Design the screw plug for the pumping port of a deep-sea instrument sphere. It holds back 10.1 MPa of sea water, and it is also the valve: ten turns open, it must pass air and still hang in its thread.

The port's inner shoulder is z = 0, outward positive. Above it is a smooth well, 5.5 mm H8, 4.8 mm deep, open to the sea. Below it an M3 thread runs down to z = -9.2 and continues as a 2.5 mm hole into the sphere. Shut, the plug must stay below the well's rim.

It is worked with a 2 mm hexagon key at 0.2 N m, through a gland in the pump's adapter. Number needed: 40 a year.

The sea itself can keep this plug shut: on a 5.5 mm bore it pushes with 10.1 × π/4 × 5.5² = 240 N. So a plain head lands on the shoulder, and an O-ring does the sealing. The plug is turned from stainless 316.

The head is 5.46 mm across and 3.8 mm high, 1 mm below the rim. Its groove has a 4 mm root, which squeezes a 1 mm cord by 25%. The groove starts 0.7 mm above the shoulder. Ten turns lift it by 5 mm to 5.7, clear of the 4.8 mm well.

The M3 stud is 8 mm long, so 3 mm stay in the thread. A flat, 0.8 mm from the axis, runs along its last 5 mm. With the plug raised it reaches 2 mm above the shoulder and opens 0.6 mm² for air. Shut, the O-ring closes that path. The key's socket is broached 1.5 mm deep.

The part in build123d (millimetres):

```python
"""Port cap."""

import math
from build123d import *

CAP_WELL_D = 5.5
CAP_D, CAP_HEAD, CAP_SHANK = CAP_WELL_D - 0.04, 3.8, 8  # M3 shank
CAP_FLAT_R, CAP_FLAT = 0.8, 5  # the air way: from the axis, and from the stud's tip
CAP_SEAL_BORE = 4
CAP_LAND = 0.7
CAP_GROOVE = 1.5
KEY_AF, KEY_DEPTH, KEY_PILOT = 2.05, 1.5, 1.9  # socket for a 2 mm hexagon key, 0.2 N m
M3 = 3
M3_NECK_D, M3_NECK = 2.3, 1.1
EDGE = 0.3  # broken edges and lead-ins
ON_BASE = (Align.CENTER, Align.CENTER, Align.MIN)


def half_section(*points):
    """A profile of (radius, z) corners, to be revolved about z."""
    with BuildSketch(Plane.XZ) as section:
        with BuildLine():
            Polyline(*points, close=True)
        make_face()
    return section.sketch


def drill_point(d):
    return d / 2 / math.tan(math.radians(118 / 2))


def blind_hole(d, mouth, depth):
    """The half section of a hole that is drilled downward from z = mouth."""
    return half_section((0, mouth), (d / 2, mouth), (d / 2, mouth - depth), (0, mouth - depth - drill_point(d)))


def m3_stud(length):
    """The half section of an M3 stud that hangs from z = 0, with its thread relief and lead."""
    neck, flank = M3_NECK_D / 2, (M3 - M3_NECK_D) / 2
    return half_section((0, 0), (neck, 0), (neck, -M3_NECK), (M3 / 2, -M3_NECK), (M3 / 2, flank - length), (neck, -length), (0, -length))


with BuildPart() as cap:
    Cylinder(CAP_D / 2, CAP_HEAD, align=ON_BASE)
    chamfer(cap.edges().filter_by(GeomType.CIRCLE), EDGE)
    revolve(m3_stud(CAP_SHANK), Axis.Z)
    revolve(blind_hole(KEY_AF, CAP_HEAD, KEY_PILOT), Axis.Z, mode=Mode.SUBTRACT)
    with BuildSketch(Plane.XY.offset(CAP_HEAD)):
        RegularPolygon(KEY_AF / 2 + 0.01, 6, major_radius=False)
    extrude(amount=-KEY_DEPTH, mode=Mode.SUBTRACT)
    with BuildSketch(Plane.XY.offset(CAP_LAND)):  # O-ring groove
        Circle(CAP_WELL_D / 2)
        Circle(CAP_SEAL_BORE / 2, mode=Mode.SUBTRACT)
    extrude(amount=CAP_GROOVE, mode=Mode.SUBTRACT)
    with Locations((CAP_FLAT_R, 0, -CAP_SHANK)):  # the air way past the thread
        Box(M3, M3, CAP_FLAT, align=(Align.MIN, Align.CENTER, Align.MIN), mode=Mode.SUBTRACT)

result = cap.part
```
